This piece joins a 13 kg servo motor, which gives up to 20 N m, to a planetary gearbox, in line, and keeps water out to IP65. Measured from the gearbox's rear face, the gearbox has a 62 mm spigot 4 mm long, four M8 threads 17 mm deep on an 85 mm circle (top, bottom and sides), and a 52 mm clamping hub that stands out 30 mm, with its shaft bore ending 12 mm inside the face; the hub's M8 clamp screw, with a 13 mm head, lies 18 mm behind the face and 18.5 mm to the right of the axis, seen from the motor, and is turned from above. The motor has a 130 mm square flange, a 110 mm pilot 4 mm long, four M8 screws on a 145 mm circle at the corners, and a 24 mm shaft 50 mm long; 100 adapters a year.

The motor's shaft fixes the length. At 40 mm thick, the shaft's end stops 2 mm short of the hub's floor, and the motor's pilot clears the hub by 6 mm.

Alignment matters more than the torque of under 20 N m. The 62 mm bore and the 110 mm recess are therefore milled from one side in one set-up, in 6061 aluminium. The recess is 5 mm deep for the 4 mm pilot, so the flange seats on its face.

The gearbox screws are sunk in the recess floor, where the motor covers them. The motor screws into M8 threads 20 mm deep in the corners. A hole from the top edge leads to the clamp screw. Its 14.5 mm core passes the 13 mm head, and its M16 x 1.5 mouth takes a sealed plug. Both faces go together with liquid sealant.

The model, in build123d:

```python
"""Motor adapter. Both of its faces go together with liquid flange sealant."""

import math
from build123d import *

PITCH = {4: 0.7, 6: 1.0, 8: 1.25, 10: 1.5, 12: 1.75, 16: 1.5}
CLEARANCE = {4: 4.5, 6: 6.6, 8: 9, 10: 11, 12: 13.5, 16: 17.5}
COUNTERBORE = {4: (8, 4.5), 6: (11, 6.5), 8: (15, 9), 10: (18, 10.5), 12: (20, 13)}
LEAD_IN = 0.5
SEAT_PLAY = 0.06  # on pilot seats too large for the boring head, which are circle-milled
GEAR_LENGTH = 132
CLAMP_Z = 150
CLAMP_OFFSET = 18.5
ADAPTER_T = 40
ADAPTER_BORE = 62
ADAPTER_PCD = 85
ADAPTER_RECESS = 5
ADAPTER_THREAD = 20
PLUG_THREAD = 16
PLUG_DEPTH = 15
PLUG_HOLE_DEPTH = 50
MOTOR_SIDE = 130
MOTOR_CORNER = 6
MOTOR_PILOT = 110
MOTOR_PCD = 145


def polar(radius, angle):
    return radius * math.cos(math.radians(angle)), radius * math.sin(math.radians(angle))


def circle_of(diameter, count, start=0):
    return [polar(diameter / 2, start + 360 * k / count) for k in range(count)]


MOTOR_HOLES = circle_of(MOTOR_PCD, 4, 45)
ADAPTER_HOLES = circle_of(ADAPTER_PCD, 4)
DOWN = (Align.CENTER, Align.CENTER, Align.MAX)
FLIP = Rot(180, 0, 0)


def lead_in(d):
    Cone(d / 2, d / 2 + LEAD_IN, LEAD_IN, align=DOWN, mode=Mode.SUBTRACT)


def blind_hole(d, depth):
    Cylinder(d / 2, depth, align=DOWN, mode=Mode.SUBTRACT)


def seat(d, depth):
    blind_hole(d, depth)
    lead_in(d)


def core(size):
    """The tap drill of a metric thread."""
    return round(size - PITCH[size] + 0.001, 1)


def drilled_depth(size, depth):
    return depth + 3 * PITCH[size]


def tapped_hole(size, depth):
    blind_hole(size, depth)
    blind_hole(core(size), drilled_depth(size, depth))


def counterbored_hole(size, depth):
    blind_hole(*COUNTERBORE[size])
    blind_hole(CLEARANCE[size], depth)


def square_flange(side, corner):
    with BuildSketch() as sketch:
        Rectangle(side, side)
        chamfer(sketch.vertices(), corner)
    return sketch.sketch


with BuildPart() as adapter:
    extrude(square_flange(MOTOR_SIDE, MOTOR_CORNER), ADAPTER_T)
    with Locations((0, 0, ADAPTER_T)):
        seat(MOTOR_PILOT + SEAT_PLAY, ADAPTER_RECESS)
        with Locations(*MOTOR_HOLES):
            tapped_hole(8, ADAPTER_THREAD)
    with Locations(FLIP):
        seat(ADAPTER_BORE, ADAPTER_T)
    with Locations(*[(x, y, ADAPTER_T - ADAPTER_RECESS) for x, y in ADAPTER_HOLES]):
        counterbored_hole(8, ADAPTER_T)
    with Locations(Pos(CLAMP_OFFSET, MOTOR_SIDE / 2, CLAMP_Z - GEAR_LENGTH) * Rot(-90, 0, 0)):  # way to the clamping hub's screw
        blind_hole(PLUG_THREAD, PLUG_DEPTH)  # M16 x 1.5
        blind_hole(core(PLUG_THREAD), PLUG_HOLE_DEPTH)

result = adapter.part
```
